The ball of the thumb, in a haptic glove, is touched by 25 small air bubbles, and this part is the skin of those bubbles. It lies on the glove's cloth at a radius of 19 mm. Behind it, bonded all over, is an air panel 32 mm long that covers 56° to each side of its middle, with corner radii of 2 mm at the wrist end and 7 mm at the other. The panel's pockets are 3.6 mm across and as close as 4.3 mm from centre to centre. Between about 3 and 9 mm from the wrist end, the skin also closes the panel's 25 air grooves, one to each pocket, which are 0.35 mm wide, or 0.39 mm at the 9 mm end, where they pass through the panel, and as close as 0.7 mm from centre to centre. At 62 kPa every pocket must rise by at least 1.5 mm, over and over, and fall flat when vented. One glove takes one; 100 gloves are built each year.

How far a bubble rises depends on the sheet's stiffness and thickness. I take very soft silicone, Shore 10 A, 0.5 mm thick, and expect a little over 1.5 mm at 62 kPa; this has to be tested on the finished pad. Much more pressure would balloon it when no hand is behind it.

The sheet is even in thickness and has no features, so it is cut flat and laid over a round form. At the middle of its thickness, a radius of 19.25 mm, 112° makes it 37.6 mm wide, and it is 32 mm long.

It follows the panel's outline, corners included, because between neighbouring pockets only 4.3 − 3.6 = 0.7 mm is left to bond, and between the grooves, where they pass through the panel, only 0.7 − 0.39 = 0.31 mm. A leak there would raise the wrong bubble, so the test must also fill each one alone. The full border is therefore kept as bonding area.

The model, in build123d:

```python
"""Thenar membrane."""

from build123d import *

THENAR_R = 19
MEMBRANE = 0.5
THENAR_PAD = (32, 56)
THENAR_CORNERS = (2, 7)


def peg(d, start, end, frame=Location()):
    run = Vector(end) - Vector(start)
    return frame * Solid.make_cylinder(d / 2, run.length, Plane(start, z_dir=run))


def curved_sheet(radius, thickness, half_angle, height, corners=()):
    """A strip bent round z, with its middle toward -y; corners: the radius of its lower and of its upper ones."""
    with BuildPart() as strip:
        with BuildSketch(Plane.XZ.rotated((0, 0, -90 - half_angle))):
            with Locations((radius + thickness / 2, 0)):
                Rectangle(thickness, height)
        revolve(axis=Axis.Z, revolution_arc=2 * half_angle)
        for end, corner in zip((-1, 1), corners):
            fillet([e for e in strip.edges() if abs(e.length - thickness) < 0.01 and e.center().Z * end > height / 2 - 0.01], corner)
    return strip.part


def thenar_core(grow):
    return peg(2 * (THENAR_R + grow), (0, 0, -THENAR_PAD[0]), (0, 0, THENAR_PAD[0]))


low = 0
thickness = MEMBRANE
start = 0
corners = THENAR_CORNERS

length, half_angle = THENAR_PAD
with BuildPart() as layer:
    with Locations((0, 0, start / 2)):
        add(curved_sheet(THENAR_R - 1, 5, half_angle, length - start, corners))
    add(thenar_core(low + thickness), mode=Mode.INTERSECT)
    add(thenar_core(low), mode=Mode.SUBTRACT)

result = layer.part
```
